Design the housing side that presses on the earth conductor of a busway sample, takes its current and carries the stack's heat to two covers.

Datum: x = 0 on the conductor's outer face, positive outward; y = 0 at mid-length; z = 0 at mid-height.

1. The conductor is 50.8 mm high. Two M6 studs stand on it at y = ±50, z = 0, each with a root flange 7.5 mm across and 1 mm high. An 18 mm washer on each pulls with 2.5 kN.
2. Covers 314 mm long bear at z = ±26.5. Their M6 screws pass at x = 35.5, y = ±99; M6 end bolts at x = 37.5, y = ±147.
3. The stack's width varies, so the part must shift up to 0.4 mm in x before the screws are tightened.
4. Nuts and bolt heads, 14.2 mm across, go on from inside and need a spanner.
5. A 4 x 4 mm sponge strip seals each cover joint, squeezed 25 to 40%.
6. A short circuit pushes outward with about 2.5 kN, spread over the length.
7. Nothing may pass x = 53. Needed: 200 a year.

One constant section does all of this, so it is an aluminium extrusion, sawn to 314 mm and drilled. It is a C: a 3 mm web on the conductor and two 3 mm flanges under the covers, reaching x = 51.5. The open side lets the spanner in.

Each flange has a groove 5 mm wide and 2.7 mm deep, which squeezes the 4 mm strip by a third and leaves it room to spread. In a plain 3 mm flange that groove would leave 0.3 mm of metal. An 8 mm haunch in the corner leaves at least 3.4 mm between the groove and the channel's inside, and stiffens the corner against the fault force.

The flange holes are 7 mm, so M6 screws allow 0.5 mm of shift either way. The web's 8.5 mm holes clear the studs' root flanges. The washers then bear on 198 mm² each, or 13 MPa.

The web is tinned for the contact, and the rest is powder coated with the earth seats masked.

CAD program (CadQuery, mm):

```python
"""Earth channel. Here x = 0 is the stack's middle, 9 mm inward of the conductor's outer face."""

import cadquery as cq

BAR_T, PE_T = 3, 2
SLEEVE_T = 0.3
FILM_T = 0.2
STACK_PITCH = BAR_T + 2 * (SLEEVE_T + FILM_T)
STACK_W = 4 * STACK_PITCH + PE_T
STACK_X = 2  # the stack sits this far from the housing's middle, toward this channel
HOUSING_W, HOUSING_L = 125, 314
CHANNEL_H = 53
WEB = 3
HAUNCH = 8
STRIP_X = 13
GROOVE_W = 5
GROOVE_D = 2.7
STUD_Y = 50
STUD_HOLE = 8.5
COVER_SCREWS = [(x, y) for x in (-46.5, 46.5) for y in (-99, 99)]
M6_SLACK = 7  # lets the channels close on the stack before they are bolted
BLOCK_D = 20
POST_X = 48.5
BLOCK_Y = (HOUSING_L - BLOCK_D) / 2
BLOCK_BOLTS = [(x, y) for x in (-POST_X, POST_X) for y in (-BLOCK_Y, BLOCK_Y)]


def pair(x, y):
    return [(-x, y), (x, y)]


def channel_section():
    back, edge, top = STACK_W / 2, HOUSING_W / 2 - STACK_X, CHANNEL_H / 2
    upper = [
        (back + WEB, top - WEB - HAUNCH),
        (back + WEB + HAUNCH, top - WEB),
        (edge, top - WEB),
        (edge, top),
        (STRIP_X + GROOVE_W / 2, top),
        (STRIP_X + GROOVE_W / 2, top - GROOVE_D),
        (STRIP_X - GROOVE_W / 2, top - GROOVE_D),
        (STRIP_X - GROOVE_W / 2, top),
        (back, top),
    ]
    return upper + [(x, -z) for x, z in reversed(upper)]


def channel(housing_middle):
    return (
        cq.Workplane("XZ")
        .polyline(channel_section())
        .close()
        .extrude(HOUSING_L / 2, both=True)
        .copyWorkplane(cq.Workplane("XY", origin=(housing_middle, 0, CHANNEL_H / 2)))
        .pushPoints(COVER_SCREWS[2:] + BLOCK_BOLTS[2:])
        .hole(M6_SLACK)
    )


result = (
    channel(-STACK_X)
    .copyWorkplane(cq.Workplane("YZ", origin=(STACK_W / 2 + WEB, 0, 0)))
    .pushPoints(pair(STUD_Y, 0))
    .hole(STUD_HOLE)
)
```
